This is the frame of a robotic hand, five a year, with x toward the fingers, y toward the thumb and z out of the back: knuckle brackets, each on two M2 screws, put the finger axes at x/y 124/27.75, 130/9.25, 121/-9.25 and 114/-27.75 mm, z -4, and the thumb swings on an M2.5 screw at 62/48/-2, heading 125° from x, with a lever 5.7 mm thick beside its hinge. Five servos (23.5 x 12 mm, lug holes 28.5 mm apart) hang head down, four with output axes 40.5 mm behind the knuckles and lugs at z 21, the thumb's at 54/14.5/25, turned 115°, and their rods push with up to 36 N, the thumb's with up to 106 N. Two M3 screws near x 20, y ±27 hold it to the wrist; sensor film covers its underside, through which the servos' horn screws must be reached. The wrist's mount is a disc with a heel that reaches under the plate, and a gusset 44 mm wide in their corner; in these axes the heel and the plate's sole rise by 5° toward the fingers. The frame also carries the hand's circuit board, on two M2 screws at x/y 31/-25.9 and 37.7/-3.5, z -4.5, and, 4.2 mm behind the thumb's hinge, the 2 mm pin of the strut that bends the thumb's tip.

Servo seats and hinges must keep their places to each other, so plate, frames and thumb root are one piece. At five a year with such undercuts, that means printing it in resin.

The plate is 7 mm thick at the wrist and thins by 1° toward the fingers. Its lower side edges have a 2.5 mm radius, so the film turns up without a crease. Under the sensors the sole is closed but for a 5 mm hole under each horn screw.

Each servo drops into a window 0.2 mm larger all round, in a deck 4.5 mm thick. The decks stand on 4 mm legs and 3 mm walls, with 1.5 mm fillets at the inner feet, where the rods' push bends them.

The thumb pushes hardest. Its root is a tongue 8.25 mm thick, and a 3.5 mm lug beside it holds the screw's far end, so the lever runs between two supports. That hinge is drilled in a jig. Screws that come out again go into bonded brass inserts or nuts.

The model, in CadQuery:

```python
"""Palm."""

import math
import cadquery as cq

CURL = {"index": 2, "middle": 56, "ring": 61, "little": 71, "thumb": 70}  # each knuckle, from open
TOOL_FACE = 6.5
GLUE = 0.06
DISC_T = 5
HEEL_FRONT = 24
HEEL_SOLE = -13.4
HEEL_SEAT = -9.8
HEEL_TOP = -6
HEEL_FORK = 66
HEEL_SCREW = (20, 27)
SOFT_R = 0.8  # on the edges of the servo frames
GUSSET, GUSSET_W = 6, 44  # between the disc and the heel, under the palm
ARCH, ARCH_AT = 5, (60, 0, -8)  # the servos' decks and the knuckles fall toward the fingers
LANE, PALM_SOLE, PALM_TAPER, EDGE_R, NOSE_BEVEL = 18.5, -13, 1, 2.5, 2.5  # the palm is a plate of 7 mm at the heel, which thins by that angle
FINGERS = {"index": (124, 1.5 * LANE), "middle": (130, 0.5 * LANE), "ring": (121, -0.5 * LANE), "little": (114, -1.5 * LANE)}
KNUCKLE_Z, PALM_SHORT, PALM_CORNER, SERVO_BEHIND = -4, 8.5, 2.5, 40.5  # the plate ends short of each knuckle, and its corners fall back further
DECK_TOP, DECK_T, DECK_BACK, DECK_FRONT, LEG = 21, 4.5, -16.5, 25, 4
THUMB_AT, THUMB_HEADING, THUMB_DROOP = (62, 48, -2), 125, 22  # it closes toward the ring and little fingers
THUMB_SERVO, THUMB_SERVO_HEADING, THUMB_DECK_BACK = (54, 14.5, 25), 115, -15
WEB_T, BRACE_END, ROOT_R = 3, -7, 1.5  # the frames' inner legs and walls; where a finger frame's long rear leg ends; the fillet at their feet
THUMB_WEB_END, THUMB_TIE = 14, ((-15, -17), (0, -17), (7, -19), (10, -13), (20, -7))  # the wall along the thumb frame's wrist side; the plate that ties its deck to the fingers'
THUMB_TONGUE, THUMB_BOSS = 7, (66, 81, 39, -4, 1)  # the root's far face; the block that ties it to the palm's side: from, to, out to, bottom, top
THUMB_WALL, THUMB_HUMP = (62, 80, 30, -1), (-7, 3.4)  # the root stands on this wall at the plate's edge: from, to, inside, top; the round of its back
THUMB_EYE, LUG_T, LUG_TOE, LUG_HEEL = 4, 3.5, -4.5, (-16, -7)  # the eyes of the root; the lug that carries its screw outside the lever, and the ends of that lug's foot
THUMB_SCREW, THUMB_PIVOT = 2.5, 2.53  # the root's screw is a size up from the other hinges'; its hole
KNUCKLE_TONGUE = 4.3
FOOT_BACK, FOOT_HALF, FOOT_SEAT, FOOT_TOP, FOOT_SUNK, FOOT_SCREWS = -35, 2.95, 1.5, 5, 1, (-31, -25.5)  # knuckle brackets
POST_BACK = -13
TONGUE = 1.25
STRUT_T = 1.5
PLAY = 0.2
EYE = 3
NUT_SUNK = 1
STRUT_OUT = TONGUE + PLAY + STRUT_T
THUMB = dict(lever=(11, 157), cheek=(THUMB_TONGUE + PLAY, 12.9), anchor=(4.2, 200))
LUG_IN, LUG_OUT = THUMB["cheek"][1] + PLAY, THUMB["cheek"][1] + PLAY + LUG_T
INSERT_D, INSERT_L = 3, 4  # M2 brass inserts, bonded in blind holes
ANCHOR_PIN = 2
THUMB_ANCHOR_PIN_L = 8  # the thumb's strut pushes hardest, so its pin sits deeper in the resin
SERVO = dict(back=-6, front=17.5, w=12, holes=(-8.5, 20))
SKIN_FRONT = 124
HATCH = 5  # a hole in the plate under each horn's screw
HAND_BOARD = dict(at=(39, -18.5), z=-4.5, boss=6, screws=((-8, -7.4), (-1.3, 15)))
CLEAR = {2: 2.2, 2.5: 2.9, 3: 3.4, 4: 4.5, 5: 5.5, 6: 6.6}
NUT = {2: (4, 1.6), 2.5: (5, 2), 3: (5.5, 2.4), 12: (18, 6)}
X_AXIS, Y_AXIS, Z_AXIS = cq.Vector(1, 0, 0), cq.Vector(0, 1, 0), cq.Vector(0, 0, 1)


def pos(x, y, z=0):
    return cq.Location(cq.Vector(x, y, z))


def turn(axis, angle):
    return cq.Location(cq.Vector(0, 0, 0), axis, angle)


def height(place):
    return place.toTuple()[0][2]


def polar(r, angle, centre=(0, 0)):
    return centre[0] + r * math.cos(math.radians(angle)), centre[1] + r * math.sin(math.radians(angle))


def drum(d, a, b, place=cq.Location()):
    """A cylinder from z = a to b at a place."""
    return cq.Workplane(cq.Plane(place * pos(0, 0, min(a, b)))).circle(d / 2).extrude(abs(b - a))


def block(x0, x1, y0, y1, z0, z1, place=cq.Location()):
    corner = place * pos(min(x0, x1), min(y0, y1), min(z0, z1))
    return cq.Workplane(cq.Plane(corner)).box(abs(x1 - x0), abs(y1 - y0), abs(z1 - z0), centered=False)


def insert_seat(face, place):
    """A blind hole for an M2 insert, with room under it for the screw's tip."""
    return drum(INSERT_D + GLUE, face, face - INSERT_L, place).union(drum(CLEAR[2], face, face - INSERT_L - 1.2, place))


def hexagon(flats, place):
    return cq.Workplane(cq.Plane(place)).polygon(6, flats / math.cos(math.radians(30)))


def side_view(place, y=0.0):
    """The workplane of a piece's x and z, at its y; its normal is the piece's -y."""
    return cq.Workplane(cq.Plane(place * pos(0, y, 0) * turn(X_AXIS, 90)))


def link(work, a, ra, b, rb):
    """Two circles and the web between their tangents."""
    way = math.degrees(math.atan2(b[1] - a[1], b[0] - a[0]))
    lean = math.degrees(math.acos((ra - rb) / math.dist(a, b)))
    return (
        work.moveTo(*polar(ra, way + lean, a))
        .threePointArc(polar(ra, way + 180, a), polar(ra, way - lean, a))
        .lineTo(*polar(rb, way - lean, b))
        .threePointArc(polar(rb, way, b), polar(rb, way + lean, b))
        .close()
    )


def across(x, z):
    """The place of a hinge at a point of a side view: its z is the piece's y."""
    return pos(x, 0, z) * turn(X_AXIS, -90)


ARCHED = pos(*ARCH_AT) * turn(Y_AXIS, ARCH) * pos(*ARCH_AT).inverse  # the back of the palm, seen from the wrist's axis
LEVEL = ARCHED.inverse
THUMB_ROOT = pos(*THUMB_AT) * turn(Z_AXIS, THUMB_HEADING)
DISC_FRONT = TOOL_FACE + DISC_T
PALM_BACK = LEVEL * pos(HEEL_FRONT, 0, HEEL_TOP) * turn(Y_AXIS, PALM_TAPER)  # the plate's upper face
BOARD_PLACE = pos(*HAND_BOARD["at"], HAND_BOARD["z"])
THUMB_ANCHOR = polar(THUMB["anchor"][0], THUMB["anchor"][1] - THUMB_DROOP)


def knuckle_place(digit):
    return THUMB_ROOT * turn(Y_AXIS, THUMB_DROOP) if digit == "thumb" else pos(*FINGERS[digit], KNUCKLE_Z)


def servo_place(digit):
    if digit == "thumb":
        return pos(*THUMB_SERVO) * turn(Z_AXIS, THUMB_SERVO_HEADING)
    return pos(FINGERS[digit][0] - SERVO_BEHIND, FINGERS[digit][1], DECK_TOP)


def gusset(gap=0.0):
    """The side view of the fill in the corner between disc and heel, or of the palm's room for it."""
    x, z, leg = DISC_FRONT - 1, HEEL_SEAT - 1, GUSSET + 2 + 2 * gap
    return [(x, z), (x + leg, z), (x, z + leg)]


def palm_front():
    """The places (x, y) of the palm's front edge, from the little finger's side."""
    lanes = [(x - PALM_SHORT, y) for x, y in reversed(list(FINGERS.values()))]
    return [(lanes[0][0] - PALM_CORNER, -2 * LANE - 1), *lanes, (lanes[-1][0] - PALM_CORNER, 2 * LANE + 1)]


def palm_plate():
    """Level underneath, with round edges for the film and a curved, bevelled front."""
    front = palm_front()
    plan = (
        cq.Workplane("XY", origin=(0, 0, PALM_SOLE))
        .moveTo(*front[0])
        .spline(front[1:], includeCurrent=True)
        .lineTo(0, front[-1][1])
        .lineTo(0, front[0][1])
        .close()
        .extrude(-PALM_SOLE)
    )
    return (
        block(DISC_FRONT + PLAY, SKIN_FRONT, -2 * LANE, 2 * LANE, PALM_SOLE, 0)
        .edges("|X and <Z")
        .fillet(EDGE_R)
        .intersect(plan)
        .cut(block(-150, 150, -150, 150, 0, 50, ARCHED * PALM_BACK))
        .faces(">Z")
        .edges(">X")
        .chamfer(NOSE_BEVEL)
    )


def servo_frames():
    """A deck for each servo on its legs and walls; each of those is given by its two ends in x, its middle in y and its width."""
    rear, front, brace = (DECK_BACK, DECK_BACK + LEG), (DECK_FRONT - LEG, DECK_FRONT), (DECK_BACK, BRACE_END)
    edge, inner = (LANE - LEG) / 2, SERVO["w"] / 2
    legs = {"index": [(rear, edge, LEG), (rear, 0, LEG), (front, edge, LEG)], "middle": [(front, inner, WEB_T)],
            "ring": [(brace, inner, WEB_T), (front, inner, WEB_T)], "little": [(rear, -edge, LEG), (brace, inner, WEB_T), (front, inner, WEB_T)],
            "thumb": [((THUMB_DECK_BACK, THUMB_DECK_BACK + LEG), 0, LANE), ((THUMB_DECK_BACK, THUMB_WEB_END), (LANE - WEB_T) / 2, WEB_T), (front, edge, LEG)]}
    frames = cq.Workplane()
    for digit in CURL:
        place = servo_place(digit)
        deck_back = THUMB_DECK_BACK if digit == "thumb" else DECK_BACK
        frames = frames.union(block(deck_back, DECK_FRONT, -LANE / 2, LANE / 2, -DECK_T, 0, place))
        for ends, y, wide in legs[digit]:
            frames = frames.union(block(*ends, y - wide / 2, y + wide / 2, PALM_SOLE - height(place), 0, place))
    frames = frames.edges("not <Z").fillet(SOFT_R)
    return frames.cut(block(-150, 150, -150, 150, -51, -1, PALM_BACK))


def servo_window(place):
    floor, (rear, front) = -height(place), SERVO["holes"]
    window = block(SERVO["back"] - PLAY, SERVO["front"] + PLAY, -SERVO["w"] / 2 - PLAY, SERVO["w"] / 2 + PLAY, -DECK_T - 1, 3, place)
    window = window.union(block(rear - 2.5, front + 2.5, -2.05, 2.05, -DECK_T - 2, NUT_SUNK - DECK_T, place))
    for x in (rear, front):
        window = window.union(drum(CLEAR[2], -DECK_T, 0, place * pos(x, 0)))
    return window.union(drum(HATCH, floor + PALM_SOLE - 2, floor + KNUCKLE_Z + FOOT_SEAT, place))


def thumb_lug(work):
    """Its side view: the eye, a foot inside the plate's edge, and a ramp from the heel."""
    touch = math.atan2(LUG_HEEL[1], LUG_HEEL[0]) - math.acos(THUMB_EYE / math.hypot(*LUG_HEEL))
    return (
        work.moveTo(*polar(THUMB_EYE, math.degrees(touch)))
        .threePointArc((THUMB_EYE, 0), (0, -THUMB_EYE))
        .lineTo(LUG_TOE, -THUMB_EYE)
        .lineTo(LUG_TOE, LUG_HEEL[1])
        .lineTo(*LUG_HEEL)
        .close()
    )


x, y = HEEL_SCREW
finger_deck = DECK_TOP - THUMB_SERVO[2]
(boss_back, boss_front, boss_out, boss_low, boss_high), (wall_back, wall_front, wall_in, wall_top) = THUMB_BOSS, THUMB_WALL

p = cq.Workplane(obj=palm_plate().val().moved(LEVEL))
p = p.cut(block(0, HEEL_FRONT + PLAY, -40, 40, HEEL_SOLE, HEEL_SEAT, LEVEL))
for side in (-1, 1):
    p = p.cut(block(0, HEEL_FRONT + PLAY, side * HEEL_FORK / 2, side * 40, HEEL_SOLE, 0, LEVEL))
    p = p.cut(drum(CLEAR[3], HEEL_SEAT, 0, LEVEL * pos(x, side * y)))
p = p.cut(side_view(LEVEL).polyline(gusset(PLAY)).close().extrude(GUSSET_W / 2 + PLAY, both=True))

p = p.union(servo_frames())
tie = (
    cq.Workplane(cq.Plane(servo_place("thumb") * pos(0, 0, finger_deck - DECK_T)))
    .polyline([(THUMB_DECK_BACK, THUMB_TIE[-1][1]), *THUMB_TIE])
    .close()
    .extrude(DECK_T / 2 - finger_deck)
)
p = p.union(tie)
upward = cq.Vector(0, 0, 1).transform(cq.Plane(PALM_BACK).rG) if False else cq.Plane(PALM_BACK).zDir
back = max(p.faces(cq.selectors.ParallelDirSelector(upward)).vals(), key=lambda face: face.Area())
feet = [edge for foot in back.innerWires() if foot.Center().x > HEEL_FRONT for edge in foot.Edges()]
p = p.newObject(feet).fillet(ROOT_R)
for side in (-1, 1):
    p = p.cut(hexagon(NUT[3][0] + 0.1, LEVEL * pos(x, side * y, HEEL_TOP - NUT_SUNK / 2)).extrude(2))

for digit in FINGERS:  # each bracket's seat, and the notch for its post and stop
    place = knuckle_place(digit)
    p = p.union(block(FOOT_BACK - 1.5, POST_BACK - 2, -FOOT_HALF - 1.5, FOOT_HALF + 1.5, -2.5, FOOT_SEAT + FOOT_SUNK, place))
    p = p.cut(block(FOOT_BACK - PLAY, 0, -FOOT_HALF - 0.1, FOOT_HALF + 0.1, FOOT_SEAT, FOOT_TOP, place))
    p = p.cut(block(POST_BACK - ROOT_R, 0, -FOOT_HALF - 0.1, FOOT_HALF + 0.1, FOOT_SEAT - ROOT_R, FOOT_TOP, place))
    p = p.cut(block(POST_BACK - PLAY, 0, -KNUCKLE_TONGUE - PLAY, FOOT_HALF + 2, PALM_SOLE, FOOT_TOP, place))
    for screw in FOOT_SCREWS:
        p = p.cut(insert_seat(FOOT_SEAT, place * pos(screw, 0)))

p = p.union(block(wall_back, wall_front, wall_in, 2 * LANE, 2 * KNUCKLE_Z, wall_top))
for digit in CURL:
    p = p.cut(servo_window(servo_place(digit)))

root = side_view(THUMB_ROOT, -TONGUE)
p = p.union(link(root, (0, 0), THUMB_EYE, THUMB_HUMP, EYE).extrude(-TONGUE - THUMB_TONGUE))
ramp = [(0, -THUMB_EYE), (-7, -0.8), (-11, -1.8), (-20, -2), (-20, 1), (-12, 6.4), (THUMB_HUMP[0], THUMB_HUMP[1] + EYE)]
p = p.union(side_view(THUMB_ROOT, -TONGUE).polyline(ramp).close().extrude(-TONGUE - THUMB_TONGUE))
p = p.union(block(boss_back, boss_front, boss_out - LEG, boss_out, boss_low, boss_high).edges("|Z").fillet(1.5))
p = p.union(thumb_lug(side_view(THUMB_ROOT, LUG_IN)).extrude(-LUG_T))
p = p.cut(hexagon(NUT[THUMB_SCREW][0] + 0.1, THUMB_ROOT * across(0, 0) * pos(0, 0, LUG_OUT)).extrude(-NUT_SUNK))
p = p.cut(drum(THUMB_PIVOT, -TONGUE, LUG_OUT, THUMB_ROOT * across(0, 0)))
p = p.cut(drum(ANCHOR_PIN + GLUE, -TONGUE, THUMB_ANCHOR_PIN_L - STRUT_OUT, THUMB_ROOT * across(*THUMB_ANCHOR)))
# room for the ball screw's head when the thumb is open
p = p.cut(drum(5, THUMB_TONGUE - 2, THUMB_TONGUE, knuckle_place("thumb") * across(*polar(*THUMB["lever"]))))

for at in HAND_BOARD["screws"]:
    place = BOARD_PLACE * pos(*at)
    p = p.union(drum(5.5, -HAND_BOARD["boss"], 0, place)).cut(insert_seat(0, place))

result = p
```
